Three servo motors drive a robot's wrist from behind its elbow. This part carries them and closes the gear room. Datum: the middle motor's axis on the housing's rear face; x points up.

- Motors at x = -144, 0 and 144: 138 square, 14 kg, spigot 110 x 3, shaft shoulder at 3.5, four M8 screws on a 145 circle at 45°; 43 N m at peak.
- The outer two go in with 108 mm pinions already on their shafts.
- On the middle axis runs a 50 mm tube, in a 50 x 65 x 7 bearing that is flush with the datum face. A 62 x 7 seal keeps oil from the middle motor.
- Housing: rim 450 x 236; M8 threads at (±205, ±98), (±125, ±109), (±42, ±109); 10 mm dowels at (170, 107) and (-170, -107).
- Oil vent and drain, M16x1.5, reached from behind.
- Flange sealant goes on the joint faces and thread locker on all screws, which also seals the threads that open into the gear room.
- 150 needed each year.

Gear centres decide this part: three bores must lie 144 apart and square to one face. Milling a flat aluminium tooling plate from both sides does that without a casting pattern, and 6061-T6 carries three 14 kg motors easily.

The middle bore sets the thickness. Motor recess 4, seal 7, a 2 mm web and bearing 7 add up to 20 mm. The web keeps seal and bearing apart, and its 58 mm hole lets the tube through.

The outer bores run through at 110, so they centre the motors and also pass the 108 pinions. Motor threads go right through, so 20 mm is at hand where an M8 screw wants about 12 in aluminium.

One dowel hole is round and the other is a slot that points at the middle. The dowels are 402 apart, and two round holes could bind. The housing screws get 10 mm holes, so that the dowels alone place the plate. Vent and drain sit at x = 160 and -160, y = 84, beside the motors' 69 mm half width.

The model, in CadQuery:

```python
"""Motor plate."""

import math
import cadquery as cq


def polar(radius, angle):
    return radius * math.cos(math.radians(angle)), radius * math.sin(math.radians(angle))


def ring_of(pcd, count, first=0.5):
    """Even spots on a pitch circle, the first so many pitches from +x."""
    return tuple(polar(pcd / 2, 360 * (k + first) / count) for k in range(count))


def corners(x, y):
    return (x, y), (-x, y), (-x, -y), (x, -y)


def shifted(spots, x, y):
    return tuple((u + x, v + y) for u, v in spots)


LEAD_IN = 1
SLIP = -0.05
BOND = 0.02  # play for the retaining compound at the looser ring of a bearing
DOWEL_D, DOWEL_LENGTH = 10, 20
DOWEL_SLOT = (12, DOWEL_D - SLIP)  # long, wide: the spigot or the first dowel centres, and the dowel in the slot only clocks
COARSE_CLEARANCE = {8: 10}  # ISO 273 coarse: small screws in a piece that a spigot or dowels place
PLUG_D = 16  # DIN 908
BEARINGS = {"61810": (50, 65, 7)}
SEALS = {"Tube seal": (50, 62, 7)}
MODULE = 3
WRIST_PINION, WRIST_WHEEL = 34, 62  # teeth
WRIST_CENTRES = MODULE * (WRIST_PINION + WRIST_WHEEL) / 2

# The wrist motors
SPIGOT, PILOT = 110, 3.5
MOTOR_BOLT_D, MOTOR_BOLTS = 8, ring_of(145, 4)

# The plate
HEIGHT, WIDTH, THICK, CORNER = 236, 450, 20, 40
PLUGS = ((160, 84), (-160, 84))
PLATE_BOLT_D = 8
PLATE_BOLTS = (*corners(205, 98), *corners(125, 109), *corners(42, 109))
DOWELS = ((170, 107), (-170, -107))

# Plate with the spigot bores of the outer motors
plate = (
    cq.Workplane("XY")
    .box(WIDTH, HEIGHT, THICK, centered=(True, True, False))
    .faces(">Z").workplane(origin=(0, 0, THICK))
    .pushPoints([(WRIST_CENTRES, 0), (-WRIST_CENTRES, 0)])
    .hole(SPIGOT)
    .faces(">Z").edges("%CIRCLE").chamfer(LEAD_IN)
    .edges("|Z and (<X or >X)").fillet(CORNER)
)

# Middle bore: bearing seat, shoulder, seal seat and motor spigot, from the joint face up
_, seal, lip = SEALS["Tube seal"]
_, bearing, bearing_depth = BEARINGS["61810"]
housing_r, seal_r, spigot_r = (bearing + BOND) / 2, seal / 2, SPIGOT / 2
seal_top = THICK - (PILOT + 0.5)
middle_bore = (
    cq.Workplane("XZ")
    .polyline([
        (0, 0),
        (housing_r + LEAD_IN, 0),
        (housing_r, LEAD_IN),
        (housing_r, bearing_depth),
        (seal_r - 2, bearing_depth),
        (seal_r - 2, seal_top - lip),
        (seal_r, seal_top - lip),
        (seal_r, seal_top - LEAD_IN),
        (seal_r + LEAD_IN, seal_top),
        (spigot_r, seal_top),
        (spigot_r, THICK - LEAD_IN),
        (spigot_r + LEAD_IN, THICK),
        (0, THICK),
    ])
    .close()
    .revolve(360, (0, 0, 0), (0, 1, 0))
)
plate = plate.cut(middle_bore)

# Motor screws, plate screws and plugs
motor_spots = [spot for k in (-1, 0, 1) for spot in shifted(MOTOR_BOLTS, k * WRIST_CENTRES, 0)]
plate = (
    plate.faces(">Z").workplane(origin=(0, 0, THICK))
    .pushPoints(motor_spots).hole(MOTOR_BOLT_D)
    .faces(">Z").workplane(origin=(0, 0, THICK))
    .pushPoints(PLATE_BOLTS).hole(COARSE_CLEARANCE[PLATE_BOLT_D])
    .faces(">Z").workplane(origin=(0, 0, THICK))
    .pushPoints(PLUGS).hole(PLUG_D)
)

# Dowels in the joint face: one reamed hole and one radial slot
dowel_depth = DOWEL_LENGTH / 2 + 1
core_r = (DOWEL_D - 0.2) / 2
(reamed_x, reamed_y), (slot_x, slot_y) = DOWELS
reamed = (
    cq.Workplane("XZ", origin=(reamed_x, reamed_y, 0))
    .polyline([
        (0, 0),
        (DOWEL_D / 2, 0),
        (DOWEL_D / 2, dowel_depth),
        (core_r, dowel_depth),
        (core_r, dowel_depth + 1),
        (0, dowel_depth + 1 + core_r / math.tan(math.radians(70))),
    ])
    .close()
    .revolve(360, (0, 0, 0), (0, 1, 0))
)
slot = (
    cq.Workplane("XY")
    .pushPoints([(slot_x, slot_y)])
    .slot2D(*DOWEL_SLOT, angle=math.degrees(math.atan2(slot_y, slot_x)))
    .extrude(dowel_depth)
)

result = plate.cut(reamed).cut(slot)
```
